- Hollow spindle of an optical encoder, driven by a motor shaft at up to 3,000 rpm. Heights are from the encoder's mounting face.
- Motor stub: 7.98 across, from a shoulder at -3.8 up to 15.7, with a 2 x 2 x 6 key standing 0.8 out of it between -2.3 and 3.7. An M4 screw with a 12 mm washer clamps the spindle onto the shoulder.
- Two bearings, 12 x 21 x 5, at 0.5 and 7.5, with a spacer between their inner rings. A 12 x 1 circlip holds them from below.
- Glass code disc: bore 14, 42 across, 1.5 thick, underside at 14.5. It is centred under a camera, then glued, and must lie flat.
- Ring magnet on the disc: bore 14, 22 across, 1.5 thick. Its field is read from above.
- Clean, dry space; no rust or flakes.
- Needed: 6,000 a year.

Next to a glass scale nothing may rust or shed plating, and steel under a magnet would draw off its field. Stainless 303 is bare, practically non-magnetic and cuts freely, so the spindle is turned from bar, reamed to 8 mm, broached for the key and ground on its journal.

The 12.008 journal carries both bearings. They stop against a 14.4 mm shoulder, which touches only the inner ring, and the circlip groove lies just below them. Where the keyway passes under that groove about 0.6 mm of wall is left. The key has to overcome the slight drag of two small bearings and to speed up the spindle with its disc and magnet, about 2.2 kg mm² in all. Even at 30,000 rad/s², about the most that the bare motor can reach, that takes 0.07 N m, less than 20 N at the key's 4 mm radius, so I accept that.

Above the shoulder a flange 24 across and 1.5 thick carries the disc. The spigot is 13.9 in a 14 mm bore, and those 0.05 mm all round are the room for centring. An undercut at its foot lets the glass lie flat. The spindle ends at 17.5, flush with the magnet and above the stub, so the washer clamps the spindle itself.

The part in CadQuery (millimetres):

```python
"""Encoder shaft."""

import cadquery as cq

LEAD_IN = 0.5
HOUSING_Z, HOUSING_L = 9.5, 75
BRACKET_Z = HOUSING_Z + HOUSING_L
POST_H = 26.5
ENCODER_BEARING = (12, 21, 5)
JOURNAL_FIT = 0.008
WING_Z, WING_T = BRACKET_Z + POST_H, 0.3
ENCODER_Z = WING_Z + WING_T
BASE_SEAT = 0.5
BEARING_SPREAD = 2
BASE_HUB_H = BASE_SEAT + 2 * ENCODER_BEARING[2] + BEARING_SPREAD
CODE_AT = BASE_HUB_H + 2
CODE_BORE = 14
CODE_T = 1.5
CODE_FLANGE_D, CODE_FLANGE_T = 24, 1.5
CODE_RELIEF_D, CODE_RELIEF_W = 13.5, 1  # an undercut, so that the glass lies flat on the flange
TURN_MAGNET_T = 1.5
SLEEVE_TOP = CODE_AT + CODE_T + TURN_MAGNET_T
STUB_KEY = (2, 2, 6, 1.2)
KEY_PLAY = 0.03
STUB_D = 8
STUB_Z = 107.5
SLEEVE_CLIP = (12, 11.5, 1)
SLEEVE_FOOT = STUB_Z - ENCODER_Z


def half_section(points):
    """The sketch that is revolved about z, through corners (r, z)."""
    return cq.Workplane("XZ").polyline(points).close()


def annulus(inner, outer, z0, z1):
    return half_section([(inner, z0), (outer, z0), (outer, z1), (inner, z1)])


def keyway(d, key, length):
    """A hub's DIN 6885 keyway toward +y."""
    width, height, _, depth = key
    return (
        cq.Workplane("XY")
        .box(width + KEY_PLAY, d / 2 + height - depth + 0.25, length, centered=(True, False, True))
        .edges("|Z and >Y")
        .fillet(width / 24)
    )


JOURNAL_R = (ENCODER_BEARING[0] + JOURNAL_FIT) / 2
SLEEVE_FRONT = [(JOURNAL_R - 0.3, SLEEVE_FOOT), (JOURNAL_R, SLEEVE_FOOT + 0.3), (JOURNAL_R, BASE_HUB_H), (JOURNAL_R + 1.2, BASE_HUB_H),
                (JOURNAL_R + 1.2, CODE_AT - CODE_FLANGE_T), (CODE_FLANGE_D / 2, CODE_AT - CODE_FLANGE_T), (CODE_FLANGE_D / 2, CODE_AT)]
SLEEVE_REAR = [(CODE_BORE / 2 - 0.35, SLEEVE_TOP), (CODE_BORE / 2 - 0.05, SLEEVE_TOP - 0.3), (CODE_BORE / 2 - 0.05, CODE_AT)]

d, groove, t = SLEEVE_CLIP
sleeve = (
    half_section([(STUB_D / 2, SLEEVE_FOOT + LEAD_IN), (STUB_D / 2 + LEAD_IN, SLEEVE_FOOT), *SLEEVE_FRONT, *SLEEVE_REAR[::-1], (STUB_D / 2, SLEEVE_TOP)])
    .revolve(360, (0, 0, 0), (0, 1, 0))
    .cut(annulus(groove / 2, d, BASE_SEAT - t - 0.1, BASE_SEAT).revolve(360, (0, 0, 0), (0, 1, 0)))
    .cut(annulus(CODE_RELIEF_D / 2, CODE_BORE / 2, CODE_AT, CODE_AT + CODE_RELIEF_W).revolve(360, (0, 0, 0), (0, 1, 0)))
    .cut(keyway(STUB_D, STUB_KEY, 2 * SLEEVE_TOP))
)

result = sleeve
```
